The exoskeleton's foot is a flat steel sole plate, and its bare edge would cut floors and ankles. Give it an edge that also keeps the wearer's shoe from sliding off sideways.

The plate is 4 mm thick, 110 mm wide and 277 mm long. Its corners have a radius of 12 mm at the heel and 51 mm at the toe. Webbing straps come up through notches in both long edges and end flush with the plate's outline; they must stay free to lie flat. A rubber tread is glued on underneath and reaches 4 mm beyond the plate all round. The shoe is up to 290 mm long. Its turned-up toe clears the plate by at least 12 mm and overhangs the front. Expect sideways pushes from the shoe, and scuffing on dry hall floors. Each suit has two feet, so 20 a year.

At 20 a year a moulded rubber ring would not pay for its mould. A straight strip, laser-cut from 6 mm rubber sheet and glued round the plate, does the same job. It follows even the 12 mm heel corners. The two ends meet in the middle of the heel with a 1 mm gap.

The strip is 14 mm high. Four of those cover the plate's edge, and ten stand above it to hold the shoe. That stays under the turned-up toe, which can overhang the front.

The strip's lower edge is level with the plate's underside, so the tread overlaps it by 4 mm and is glued to it too. The straps pass inside the strip, which closes their notches. With its rim the foot measures 122 by 289 mm.

The model, in OpenSCAD:

```openscad
// Sole rim. A rubber strip that is glued round the sole plate; its ends meet at the heel.
//
// The origin is the middle of the ankle axis, 48 mm above the plate's top; z points up and y to the heel, where the plate ends at y = 49.

$fn = 192;

ANKLE_H = 48;
// for a 290 mm shoe, whose raised toe stands over the rim
HEEL = 46;
TOE = -228;
SOLE_HALF = 55;
SOLE_T = 4;
RIM = 6;
RIM_H = 10;
END_GAP = 1;  // between the strip's ends
eps = 0.01;

SOLE_TOP = -ANKLE_H;
SOLE_LOW = SOLE_TOP - SOLE_T;
SOLE_CORNERS = [12, SOLE_HALF - 4];  // radii at the heel and the toe

module sole_outline(grow = 0) {
    heel_r = SOLE_CORNERS[0];
    toe_r = SOLE_CORNERS[1];
    hull()
        for (side = [-1, 1]) {
            translate([side * (SOLE_HALF - heel_r), HEEL + 3 - heel_r])
                circle(heel_r + grow);
            translate([side * (SOLE_HALF - toe_r), TOE + toe_r])
                circle(toe_r + grow);
        }
}

module rim() {
    translate([0, 0, SOLE_LOW])
        linear_extrude(SOLE_T + RIM_H)
            difference() {
                sole_outline(RIM);
                sole_outline();
                translate([-END_GAP / 2, HEEL + 3 - eps])
                    square([END_GAP, RIM + 2 * eps]);
            }
}

rim();
```
